A servo motor carries its angle sensor at the rear, under a removable cap. Zero is the housing's rear joint face on the shaft's axis, z rearward.

- Seal on a 55.96 mm spigot, 3 mm high, with a 1 mm O-ring in a groove 54.5 mm across its floor at z 1.35.
- Four M3 threads wait on a 63 mm circle, at 31.5° and every 90° on.
- Clear the sensor and its wires: 46 mm across, up to z 19. Two thin leads bow out further, round x -25, y 0, z 11.
- Carry a 23 x 13 mm socket on a face at x 31, centred at y -7.5, z 15.2, with a 10 x 7 mm way for its leads. Its 2.2 mm tapping screws enter 5.2 mm at y -15.7, z 18.2 and y 0.7, z 12.2.
- Stay in the 60 mm square on the other sides, and within 35 mm of length.
- Let a 4 mm hex key pass at x and y ±24.75.
- 95 °C, water jets; 100,000 a year.

The cap must seal, carry a socket and stand 95 °C, in a shape with ports on its side. Moulded PBT with 30% glass does this in one piece, with 2 mm walls and 1° of draft.

The mould parts at the rim, so the sealing bore is formed whole. It is 56.2 mm at its mouth and 3.4 mm deep, takes the 3 mm spigot and squeezes the cord by about 17%. The roof's inside lies at z 21, 2 mm above the wires, with a 1 mm radius where it meets the walls.

A slide forms the plinth for the socket, its window and two 1.85 mm pilot holes. These are 6 mm deep for 5.2 mm of screw and stay blind, so they can't leak; a rib inside backs the one that would otherwise break into the room. The corner lugs are 4.5 mm thick under the M3 heads, and cored where no screw passes, to avoid thick lumps that would sink.

CAD program (build123d, mm):

```python
"""Encoder cover."""

import math
from build123d import *

EDGE = 0.3  # broken edges and lead-ins
MOULD_PLAY = 0.1  # on each side, where a moulded bore fits over something
MOULD_DRAFT = 1
CLEAR = {2: 2.4, 2.5: 2.9, 3: 3.4, 5: 5.5}
SQUARE = 60
BOLT_PCD = 70
TIE_PCD = 63
TIE_ANGLE = 58.5
TIE_M = 3
BORE_D = 56
FLUTE_R = 5
FRAME_EDGE_R = 1.2
HEAD_ROOM = 6.3
COVER_L, COVER_BASE, COVER_WALL, COVER_INSET = 23, 11, 2, 0.2
COVER_D, COVER_PAD_W, COVER_EDGE_R = 55.6, 24, 0.6
COVER_SEAT = 4.5
COVER_M = 3
COVER_ANGLE = 90 - TIE_ANGLE
LUG_STEP = 0.8  # behind the rim, the corner lugs lie this far under the pads
LUG_CORE_PCD, LUG_CORE_D = 61.6, 2.8
PLINTH_X, PLINTH_Y, PLINTH_Z, PLINTH_R = (27.5, 31), (-23, 4.5), (2, 22.4), 1.5
WEB_X, WEB_Y, WEB_H = (16.5, 28), (-21, -19), 21
WEB_RIB_X, WEB_RIB_H = (23.5, 26.3), 0.7
PLINTH_BACKING = ((-20.5, -11), 20.5)  # y and height: the wall beside the window, with a screw's boss
PLINTH_CORING = 12  # depth from the rim
ROOF_R, ROOM_CORNER_R = COVER_WALL / 2, 1.2  # inside: where the walls meet the roof, and each other
COVER_LAND = 3.4  # depth of the bore that seals
SCREW_RIB_X, SCREW_RIB_W, SOCKET_PILOT, SOCKET_PILOT_DEPTH = 23.8, 4.6, 1.85, 6
SIGNAL_ROOM = (10, 7)
SOCKET_ROOM_R = 1
SOCKET_SCREWS = (16.4, 6)
SIGNAL_AT = (-7.5, 15.2)


def polar(radius, angle):
    return radius * math.cos(math.radians(angle)), radius * math.sin(math.radians(angle))


def hole_circle(pcd, count, start=0):
    return [polar(pcd / 2, start + 360 * k / count) for k in range(count)]


def slope(angle):
    return math.tan(math.radians(angle))


def middle(span):
    return (span[0] + span[1]) / 2


def width(span):
    return span[1] - span[0]


def level(z):
    return Plane.XY.offset(z)


def side_plane(x, at):
    """A socket's seat on the +x side."""
    return Plane((x, *at), x_dir=(0, 1, 0), z_dir=(1, 0, 0))


TIE_HOLES = hole_circle(TIE_PCD, 4, TIE_ANGLE)
COVER_HOLES = hole_circle(TIE_PCD, 4, COVER_ANGLE)
LUG_CORES = hole_circle(LUG_CORE_PCD, 4, TIE_ANGLE)
SOCKET_HOLES = [(side * SOCKET_SCREWS[0] / 2, -side * SOCKET_SCREWS[1] / 2) for side in (-1, 1)]


def half_section(points):
    """(radius, z) points, to be revolved about z."""
    with BuildSketch(Plane.XZ) as section:
        Polygon(*points, align=None)
    return section.sketch


def circles(places, diameter, z=0):
    with BuildSketch(level(z)) as pattern:
        with Locations(*places):
            Circle(diameter / 2)
    return pattern.sketch


def flutes(inset=0):
    """Room in each corner for a mounting screw and its key."""
    flute = FLUTE_R + inset
    pitch = BOLT_PCD / math.sqrt(2) + 2 * flute
    with BuildSketch() as corners:
        with GridLocations(pitch, pitch, 2, 2):
            RectangleRounded(4 * flute, 4 * flute, flute)
    return corners.sketch


def body_outline(inset=0, z=0, step=0):
    """The motor's fluted square; step sets its flats back further."""
    side = SQUARE - 2 * (inset + step)
    with BuildSketch(level(z)) as outline:
        Rectangle(side, side)
        add(flutes(inset), mode=Mode.SUBTRACT)
        fillet([v for v in outline.vertices() if max(abs(v.X), abs(v.Y)) > side / 2 - 0.01], FRAME_EDGE_R)
    return outline.sketch


def head_notches(holes, z):
    """Room for a screw head in a lug, open to the side and to the flute."""
    with BuildSketch(level(z)) as notches:
        with Locations(*[(x + math.copysign(HEAD_ROOM / 2, x), y + math.copysign(HEAD_ROOM / 2, y)) for x, y in holes]):
            RectangleRounded(2 * HEAD_ROOM, 2 * HEAD_ROOM, HEAD_ROOM / 2)
    return notches.sketch


def to_axis(profile):
    return half_section([(0, profile[0][1]), *profile, (0, profile[-1][1])])


def cover_outline():
    """The cap: round, with a flat pad on each side."""
    side = SQUARE - 2 * COVER_INSET
    with BuildSketch() as outline:
        Circle(COVER_D / 2)
        Rectangle(side, COVER_PAD_W)
        Rectangle(COVER_PAD_W, side)
        fillet(outline.vertices(), FRAME_EDGE_R)
    return outline.sketch


def cover_room(z):
    lean = (z - COVER_LAND) * slope(MOULD_DRAFT)
    wall = COVER_WALL + lean
    with BuildSketch(level(z)) as room:
        Rectangle(SQUARE, COVER_PAD_W - 2 * wall)
        Rectangle(COVER_PAD_W - 2 * wall, SQUARE)
        Circle(BORE_D / 2 - EDGE - lean, mode=Mode.INTERSECT)
        Circle(COVER_D / 2 - wall)
        with Locations((SCREW_RIB_X - lean, SIGNAL_AT[0] + SOCKET_SCREWS[0] / 2)):
            Rectangle(SQUARE, SCREW_RIB_W + 2 * lean, align=(Align.MIN, Align.CENTER), mode=Mode.SUBTRACT)
        fillet(room.vertices(), ROOM_CORNER_R)
    return room.sketch


def cover_inside():
    """The seal land and the room for the encoder."""
    mouth = BORE_D / 2 + MOULD_PLAY
    with BuildPart() as inside:
        revolve(to_axis([(mouth + EDGE, 0), (mouth, EDGE), (mouth - COVER_LAND * slope(MOULD_DRAFT), COVER_LAND)]), Axis.Z)
        loft([cover_room(COVER_LAND), cover_room(COVER_L - COVER_WALL)], ruled=True)
        fillet(inside.faces().sort_by(Axis.Z)[-1].edges(), ROOF_R)
        with BuildSketch(level(COVER_LAND)):  # hollows the plinth's backing
            with Locations((WEB_X[0], WEB_Y[1])):
                Rectangle(SQUARE, -WEB_Y[1] - COVER_PAD_W / 3, align=(Align.MIN, Align.MIN))
            Circle(BORE_D / 2 - MOULD_PLAY, mode=Mode.INTERSECT)
        extrude(amount=PLINTH_BACKING[1] - COVER_WALL - COVER_LAND, taper=MOULD_DRAFT)
    return inside.part


def cover_ports():
    """The window and the two pilot holes under the encoder socket."""
    seat = side_plane(PLINTH_X[1], SIGNAL_AT)
    with BuildPart() as ports:
        with BuildSketch(seat):
            RectangleRounded(*SIGNAL_ROOM, SOCKET_ROOM_R)
        extrude(amount=-SIGNAL_ROOM[0], taper=MOULD_DRAFT)
        with BuildSketch(seat):
            with Locations(*SOCKET_HOLES):
                Circle(SOCKET_PILOT / 2)
        extrude(amount=-SOCKET_PILOT_DEPTH)
    return ports.part


with BuildPart() as cover:
    extrude(cover_outline(), amount=COVER_L, taper=MOULD_DRAFT)
    fillet(cover.faces().sort_by(Axis.Z)[-1].edges(), COVER_EDGE_R)
    extrude(body_outline(COVER_INSET), amount=COVER_SEAT, taper=MOULD_DRAFT)
    extrude(body_outline(2 * COVER_INSET, COVER_SEAT, LUG_STEP), amount=COVER_BASE - COVER_SEAT, taper=MOULD_DRAFT)
    extrude(head_notches(COVER_HOLES, COVER_BASE), amount=COVER_SEAT - COVER_BASE, taper=MOULD_DRAFT, mode=Mode.SUBTRACT)
    # the socket's plinth, with the web and the backing that carry it
    for span, height in [(WEB_Y, WEB_H), PLINTH_BACKING]:
        with BuildSketch():
            with Locations((middle(WEB_X), middle(span))):
                Rectangle(width(WEB_X), width(span))
        extrude(amount=height, taper=MOULD_DRAFT)
    with BuildSketch():
        with Locations((middle(WEB_RIB_X), middle(WEB_Y) - WEB_RIB_H)):
            Rectangle(width(WEB_RIB_X), width(WEB_Y))
    extrude(amount=WEB_H, taper=MOULD_DRAFT)
    with BuildSketch(side_plane(PLINTH_X[0], (middle(PLINTH_Y), middle(PLINTH_Z)))):
        RectangleRounded(width(PLINTH_Y), width(PLINTH_Z), PLINTH_R)
    extrude(amount=width(PLINTH_X), taper=MOULD_DRAFT)
    fillet(cover.faces().sort_by(Axis.X)[-1].edges(), COVER_EDGE_R)
    add(cover_inside(), mode=Mode.SUBTRACT)
    add(cover_ports(), mode=Mode.SUBTRACT)
    # screw holes, and coring in the lugs that have none
    extrude(circles(COVER_HOLES, CLEAR[COVER_M] + 0.1), amount=COVER_SEAT, taper=MOULD_DRAFT / 2, mode=Mode.SUBTRACT)
    extrude(circles(LUG_CORES[:-1], LUG_CORE_D), amount=COVER_BASE - COVER_WALL, taper=MOULD_DRAFT, mode=Mode.SUBTRACT)
    extrude(circles(TIE_HOLES[-1:], CLEAR[TIE_M] + EDGE), amount=PLINTH_CORING, taper=MOULD_DRAFT, mode=Mode.SUBTRACT)

result = cover.part
```
